- This piece joins the end of a filler-wire conduit to the bent copper tube that aims the wire at a TIG torch's weld pool.
- It sits in a steel arm 5 mm thick, in a slot 12.1 mm wide and 18.2 mm long with slightly rounded corners. Datum is the arm's face toward the weld.
- The copper tube is 6 mm outside and 3 mm inside, and starts 36 mm ahead of the datum. It must stay aimed, so neither tube nor sleeve may turn.
- The conduit, 9 mm thick, ends 20 mm behind the datum.
- The wire is 1.2 mm and must slide freely.
- Forces are small, but the place is hot and gets spatter.
- It must come off the arm with hand tools. 1,500 a year.

The sleeve has to pass wire, hold a tube and not turn. I turn it from free-cutting brass, which machines quickly, stands the heat and takes silver brazing to the copper tube.

Its body is 18 mm across and rests on the arm's face. Behind that face the first 2.5 mm has two flats, 12 mm apart, which drop into the slot and keep the aim. A 10 mm stud follows, back to 20 mm behind the face. It is threaded M10, so one nut behind the arm clamps the sleeve, and the conduit meets its end. If it only butted there, it could slip back and leave the wire unguided. So I ask the conduit's designer for a crimped ferrule with a loose M10 nut, which screws onto the 6.6 mm of stud that the sleeve's own 8.4 mm nut leaves free. With the thread in the ferrule itself, the whole conduit would have to be twisted about four turns.

A 4 mm bore leads the wire forward with plenty of room. At 36 mm it widens to 6.1 mm for the tube, 16 mm deep: a gap of 0.05 mm all round draws in the braze, and the step sets the tube's depth. But the tube's own bore is only 3 mm, so a square end would leave a ledge of 0.5 mm all round, on which the tip of the wire can catch. So I ask the tube's designer to countersink its rear mouth to 4.5 mm, at 60 degrees, before it is brazed in. That leads the wire in, and leaves a rim 0.75 mm wide to stand on the step. From 34 mm on, the outside drops to 12 mm, which still leaves nearly 3 mm of wall.

The model, in build123d, is of the sleeve alone:

```python
"""Guide sleeve."""

import math
from collections import namedtuple
from build123d import *

def on(plane, x=0, y=0, z=0, turn=0, flip=False):
    """A plane shifted, turned and perhaps turned over within another."""
    return Plane(plane.location * Pos(x, y, z) * Rot(0, 0, turn) * Rot(180 * flip, 0, 0))


LEAD_IN = 0.5
Round = namedtuple("Round", "start outside inside", defaults=[()])  # a turned piece: (diameter, up to z) from start
GUIDE_SLEEVE, SLEEVE_FLATS = Round(-20, [(10, -2.5), (18, 34), (12, 52)], [(4, 36), (6.1, 52)]), 12  # the flats lie in the guide arm, and aim the tube


def outline(corners, plane=Plane.XY):
    """A face through corners (x, y) or (x, y, radius)."""
    spots, marks = [Vector(c[0], c[1]) for c in corners], []
    for k, corner in enumerate(corners):
        here = spots[k]
        if len(corner) < 3 or not corner[2]:
            marks.append([here])
            continue
        back, ahead = (spots[k - 1] - here).normalized(), (spots[(k + 1) % len(spots)] - here).normalized()
        half = math.acos(back.dot(ahead)) / 2
        run, sag = corner[2] / math.tan(half), corner[2] / math.sin(half) - corner[2]
        marks.append([here + back * run, here + (back + ahead).normalized() * sag, here + ahead * run])
    edges = []
    for mark, following in zip(marks, marks[1:] + marks[:1]):
        if len(mark) == 3:
            edges.append(Edge.make_three_point_arc(*mark))
        if (following[0] - mark[-1]).length > 1e-6:
            edges.append(Edge.make_line(mark[-1], following[0]))
    face = Face(Wire(edges))
    return (face if face.normal_at().Z > 0 else outline(corners[::-1])).moved(plane.location)


def span(x0, x1, y0, y1, radius=0):
    return [(x0, y0, radius), (x1, y0, radius), (x1, y1, radius), (x0, y1, radius)]


def prism(corners, plane, height, mode=Mode.ADD):
    extrude(outline(corners, plane), height, mode=mode)


def turn(profile, plane=Plane.XY, mode=Mode.ADD):
    section = outline([(p[0] / 2, *p[1:]) for p in profile], Plane.XZ).moved(plane.location)
    revolve(section, Axis(plane.origin, plane.z_dir), mode=mode)


def stairs(start, steps, way, edge=LEAD_IN):
    """Corners (diameter, z) of a stepped shaft (way 1) or bore (way -1), with its outer edges chamfered."""
    corners = []
    for k, (d, end) in enumerate(steps):
        before, after = (way * (d - steps[j][0]) if 0 <= j < len(steps) else math.inf for j in (k - 1, k + 1))
        first, last = (min(edge, rise / 2) if rise > 0 else 0 for rise in (before, after))
        corners += [(d - 2 * way * first, start), (d, start + first), (d, end - last), (d - 2 * way * last, end)]
        start = end
    return [c for k, c in enumerate(corners) if k == 0 or math.dist(c, corners[k - 1]) > 1e-6]


def contours(piece, edge=LEAD_IN):
    """The outside and the inside of a turned piece, both with z rising."""
    inside = stairs(piece.start, piece.inside, -1, edge) if piece.inside else [(0, piece.start), (0, piece.outside[-1][1])]
    return stairs(piece.start, piece.outside, 1, edge), inside


with BuildPart() as sleeve:
    turn(contours(GUIDE_SLEEVE)[0] + contours(GUIDE_SLEEVE, 0)[1][::-1])
    for side in (90, 270):
        prism(span(-10, 10, SLEEVE_FLATS / 2, 10), on(Plane.XY, turn=side), GUIDE_SLEEVE.outside[0][1], Mode.SUBTRACT)

result = sleeve.part
```
